Two stays, one at each side, help to hold a cabinet's upward-swinging door at any angle and stop it at 100°. Each links a pivot on the door, an M4 stud with an acetal bush 5.5 mm across and 2 mm long, to an M4 stud fixed in the stay's other end, 220 mm away, which slides in an upright slot; nylon washers 9 mm across lie against both ends. With the door shut, the stay hangs between the door's front sheet, 8.6 mm in front of the line through both studs, and the cabinet's flange, 6.5 mm behind it. The slider drags with 16 N, which pushes up to 19 N along the stay, and a 30 N pull on the handle at the stop can draw one stay with 200 N. That makes 600 stays for 300 machines a year.

The stay is a flat link, laser-cut from 1.9 mm steel and zinc plated. It needs no bend, since both studs stand square to it.

Its width is set by the gap it hangs in. At 11 mm it clears the flange by 1 mm, and still covers the 9 mm washers.

Thickness matters when the door's weight pushes along the stay. With 11 × 1.9³ / 12 = 6.3 mm⁴ it buckles at π² × 210,000 × 6.3 / 220² = 270 N, against 19 N of push. In tension the weakest place is beside the larger hole: 200 / ((11 - 5.7) × 1.9) = 20 MPa.

The pivot hole is 5.7 mm, 0.2 mm larger than the bush. As the bush is 0.1 mm longer than the stay is thick, the nut can be tightened on it and the stay still turns. The other hole is 4 mm, for a stud pressed in, which turns with the stay. Both ends are round about their holes.

The part in CadQuery (millimetres):

```python
"""Stay. The origin is the hole of its slider."""

import cadquery as cq

STUD = 4
PLATE = 1.9
STAY_LONG, STAY_WIDE, STAY_PLAY = 220, 11, 0.2
BUSH = (5.5, 4.1)

stay = (
    cq.Workplane("XY")
    .center(STAY_LONG / 2, 0)
    .slot2D(STAY_LONG + STAY_WIDE, STAY_WIDE)
    .center(-STAY_LONG / 2, 0)
    .circle(STUD / 2)
    .center(STAY_LONG, 0)
    .circle((BUSH[0] + STAY_PLAY) / 2)
    .extrude(PLATE)
)

result = stay
```
